At one corner of a spraying drone, an arm hinge, a side beam, a cross tie and a landing leg meet. This part joins them from below. Datum: the aircraft's upright axis at arm height; x left, y to the tail, z up.

- Hinge block: nylon, with a flat underside at z = -20. Four M4 bolts come down through it, in steel sleeves 6 mm across that end flush with the underside, at (115.4, 104.6), (96.5, 115.9), (126.7, 123.5) and (107.9, 134.8), and end at z = -25.2. The arm bends the block with up to 49 N·m.
- Side beam: underside also at z = -20, M4 threads at (129, 72) and (129, 102).
- Cross tie: a flat sheet from below, M4 screws at (93, 144) and (102.5, 144).
- Leg: 20 mm tube on the line from (124, 139, -23) to (174, 190, -254), starting 10 mm along it, held by an M4 cross bolt 13 mm further on.
- Hard landing: 232 N upward at the leg's foot.
- Rod aerial: 6.35 mm threaded neck, hanging at (146, 90).
- To keep clear of: the body's tub, whose side wall lies within x = 84 and reaches down to z = -24; and the hinge pin's M5 nut, 8 mm across flats, at (107, 158.6) from z = -20 to -26.2, with the pin's end sticking out of it to z = -29.5.
- 3,000 a year; mud and farm chemicals.

Flat faces on one side and a boss at a compound angle on the other would be slow to mill from solid, so the part is die cast in A380 and painted. Only the leg's bore, the holes and the threads are machined.

The plate is 6.5 mm thick. The hinge bolts thread into it for 5.2 mm, which makes this part their nut, and they clamp their steel sleeves, not the nylon block, against metal.

The leg leans 17.2 degrees from upright. If the die opens along the leg, boss and core come free with small drafts. The plate's edges then have to slope as well: they lean 20 degrees, which leaves 2.8 degrees of draft.

The tube sits 23 mm deep in a 20.24 mm bore, with about 3 mm of wall round it. At the bore's floor the landing load gives 232 N x 68 mm = 16 N·m, or about 11 MPa in the boss.

The model, in FreeCAD:

```python
"""Leg socket A."""

import math

import FreeCAD as App
import Part
from FreeCAD import Vector

ARM_HEIGHT = 264
MOTOR_X, MOTOR_Y = 330.5, 484  # arms open
ARM_ANGLE, ARM_LENGTH = 59, 394
DRAFT = 1
STUB_HIGH = 20
STUB_BOLTS = [(x, y) for x in (-42, -20) for y in (-11, 11)]
SUMP_HALF = 84
TIE_SCREWS = [(93, 144), (102.5, 144)]
BEAM_X = 129
BEAM_SCREWS = (102, 72)
SKID_D = 20
SKID_TOP, SKID_CORNER = Vector(124, 139, -STUB_HIGH - 3), Vector(174, 190, SKID_D / 2 - ARM_HEIGHT)
SOCKET_PLATE, SOCKET_D, SOCKET_BORE, SOCKET_LENGTH, SOCKET_FLOOR, SKID_BOLT = 6.5, 26.5, 20.24, 33, 10, 23
SIDE_ANTENNA = (146, 90)


def sin(degrees):
    return math.sin(math.radians(degrees))


def cos(degrees):
    return math.cos(math.radians(degrees))


def tan(degrees):
    return math.tan(math.radians(degrees))


ARM_FOOT = (MOTOR_X - ARM_LENGTH * cos(ARM_ANGLE), MOTOR_Y - ARM_LENGTH * sin(ARM_ANGLE))
CORNER = App.Placement(Vector(*ARM_FOOT, 0), App.Rotation(Vector(0, 0, 1), ARM_ANGLE))
LEG_WAY = (SKID_CORNER - SKID_TOP).normalize()  # down the rear left leg
LEG_X = Vector(0, 1, 0).cross(LEG_WAY).normalize()  # square to the leg and to the y axis


def spot(place, x=0, y=0, z=0):
    """Where a point of a placed piece lies."""
    return place.multVec(Vector(x, y, z))


def outline(points, z, inset=0):
    """A wire at height z through the counterclockwise points (x, y, corner radius), moved inward by inset."""
    corners = []
    for before, here, after in zip([points[-1], *points], points, [*points[1:], points[0]]):
        p, radius = Vector(here[0], here[1], z), here[2]
        a = (Vector(before[0], before[1], z) - p).normalize()
        b = (Vector(after[0], after[1], z) - p).normalize()
        half = a.getAngle(b) / 2
        middle = (a + b).normalize()
        centre = p + middle * (radius / math.sin(half))
        # outer corners get tighter, inner corners wider
        scale = (radius - inset if b.cross(a).z > 0 else radius + inset) / radius
        start = p + a * (radius / math.tan(half))
        end = p + b * (radius / math.tan(half))
        corners.append((centre + (start - centre) * scale, centre - middle * (radius * scale), centre + (end - centre) * scale))
    edges = []
    for here, after in zip(corners, [*corners[1:], corners[0]]):
        edges.append(Part.Arc(*here).toShape())
        edges.append(Part.LineSegment(here[-1], after[0]).toShape())
    return Part.Wire(edges)


def raised(points, z0, z1, draft):
    """A plate from z0 to z1 that narrows toward z1."""
    return Part.makeLoft([outline(points, z0), outline(points, z1, abs(z1 - z0) * tan(draft))], True, True)


def pegs(d, places, z0, z1):
    """Round holes of diameter d from z0 down to z1."""
    return [Part.makeCylinder(d / 2, z0 - z1, Vector(x, y, z1)) for x, y in places]


def rod(d, z0, z1, draft):
    """A round along the leg, of diameter d at z0, that narrows toward z1."""
    length = abs(z1 - z0)
    way = LEG_WAY * math.copysign(1, z1 - z0)
    return Part.makeCone(d / 2, d / 2 - length * tan(draft), length, SKID_TOP + LEG_WAY * z0, way)


SOCKET_TAPS = [tuple(spot(CORNER, x, y))[:2] for x, y in STUB_BOLTS] + TIE_SCREWS
SOCKET_CLEARS = [(BEAM_X, y) for y in BEAM_SCREWS]


def leg_socket():
    """The one at the rear left corner, as drilled."""
    corners = [(*tuple(spot(CORNER, x, y))[:2], r) for x, y, r in ((9, -14.5, 10), (9, 17, 9))]
    lobe = [(109, 148.3, 3), (98, 154, 6), (SUMP_HALF + 1, 154, 5), (SUMP_HALF + 1, 113.5, 7)]
    plan = [*corners, *lobe, (BEAM_X - 9.5, 92, 6), (BEAM_X - 9.5, 63, 7), (BEAM_X + 9.5, 63, 7), (BEAM_X + 9.5, SIDE_ANTENNA[1] - 13, 4), (SIDE_ANTENNA[0] + 9, SIDE_ANTENNA[1] - 7, 6), (SIDE_ANTENNA[0] + 9, SIDE_ANTENNA[1] + 7, 6), (BEAM_X + 9.5, SIDE_ANTENNA[1] + 19, 8)]

    socket = rod(SOCKET_D + 1.4, -8, SOCKET_LENGTH, DRAFT)
    socket = socket.cut(Part.makeBox(100, 100, 50, Vector(SKID_TOP.x - 50, SKID_TOP.y - 50, -STUB_HIGH - 1)))
    socket = socket.fuse(raised(plan, -STUB_HIGH, -STUB_HIGH - SOCKET_PLATE, 20)).removeSplitter()
    socket = socket.cut(rod(SOCKET_BORE - 0.8, SOCKET_LENGTH + 0.1, SOCKET_FLOOR - 7.5, 1.5))

    # drilled bore with its pointed floor
    point = SOCKET_BORE / 2 * tan(31)
    socket = socket.cut(Part.makeCone(0, SOCKET_BORE / 2, point, SKID_TOP + LEG_WAY * (SOCKET_FLOOR - point), LEG_WAY))
    socket = socket.cut(Part.makeCylinder(SOCKET_BORE / 2, SOCKET_LENGTH + 1 - SOCKET_FLOOR, SKID_TOP + LEG_WAY * SOCKET_FLOOR, LEG_WAY))

    holes = [Part.makeCylinder(4.2 / 2, 32, SKID_TOP + LEG_WAY * SKID_BOLT - LEG_X * 16, LEG_X)]
    holes += pegs(4, SOCKET_TAPS, -STUB_HIGH + 1, -STUB_HIGH - SOCKET_PLATE - 2)
    holes += pegs(4.5, SOCKET_CLEARS, -STUB_HIGH + 1, -STUB_HIGH - SOCKET_PLATE - 1)
    holes += pegs(6.5, [SIDE_ANTENNA], -STUB_HIGH + 1, -STUB_HIGH - SOCKET_PLATE - 1)
    for hole in holes:
        socket = socket.cut(hole)
    return socket.removeSplitter()


result = leg_socket()
Part.show(result)
```
